- Carries a plate that supports the rear ends of five conveyor roller axles, clear of the deck's end plate, so that drive chains can run between the two.
- Datum: the end plate's outer face. The axle plate's near face is at 68 mm; it is 8 mm thick and has a 13.5 mm hole for each post.
- Posts stand between neighbouring rollers, at the rollers' height. Chains pass above and below, with their inner edges 24.6 mm from the post's axis.
- Load, across the post at its outer end: about 1.7 kN with a 1000 kg pallet centred, and 7 kN on one post while the pallet leaves over the outer roller.
- The axle plate comes off to change a roller or a chain.
- 120 a year.

The post is a short cantilever. At worst, 7 kN at 68 mm bends its root with 476 N m. A 30 mm round bar has 2650 mm³, which gives 180 MPa, about half the yield of S355. A 20 mm bar would see over 600 MPa and fail. At 30 mm the chains still pass 9.6 mm from it.

Round bar has no direction, so the post can be welded to the end plate at any angle, and the only forming is a saw cut to 68 mm. The three lengths must match, because they set the axle plate's distance and square it to the rollers.

The outer end has a blind M12 thread, 22 mm deep, with a 10.2 mm drill hole that runs on to 27 mm for the tap. A 30 mm screw through the plate and a washer gets about 19 mm of thread, more than one and a half diameters. The axle plate can then be taken off from outside.

CAD program (FreeCAD, mm):

```python
"""Axle post."""

import FreeCAD as App
import Part
from FreeCAD import Vector

DOWN = Vector(0, 0, -1)
PITCH = {3: 0.5, 4: 0.7, 5: 0.8, 6: 1, 8: 1.25, 10: 1.5, 12: 1.75, 16: 2, 24: 3}
TAP_DRILL = {3: 2.5, 4: 3.3, 5: 4.2, 6: 5, 8: 6.8, 10: 8.5, 12: 10.2, 16: 14, 24: 21}
AXLE_SCREW = 12
AXLE_POST = (30, 68)


def blind_thread(d, deep):
    """What a blind tapped hole takes away, under z = 0."""
    thread = Part.makeCylinder(d / 2, deep, Vector(0, 0, 0), DOWN)
    drill = Part.makeCylinder(TAP_DRILL[d] / 2, deep + 3 * PITCH[d], Vector(0, 0, 0), DOWN)
    return thread.fuse(drill).removeSplitter()


hole = blind_thread(AXLE_SCREW, 22)
post = Part.makeCylinder(AXLE_POST[0] / 2, AXLE_POST[1])
post = post.cut(hole.translated(Vector(0, 0, AXLE_POST[1])))

result = post
Part.show(result)
```
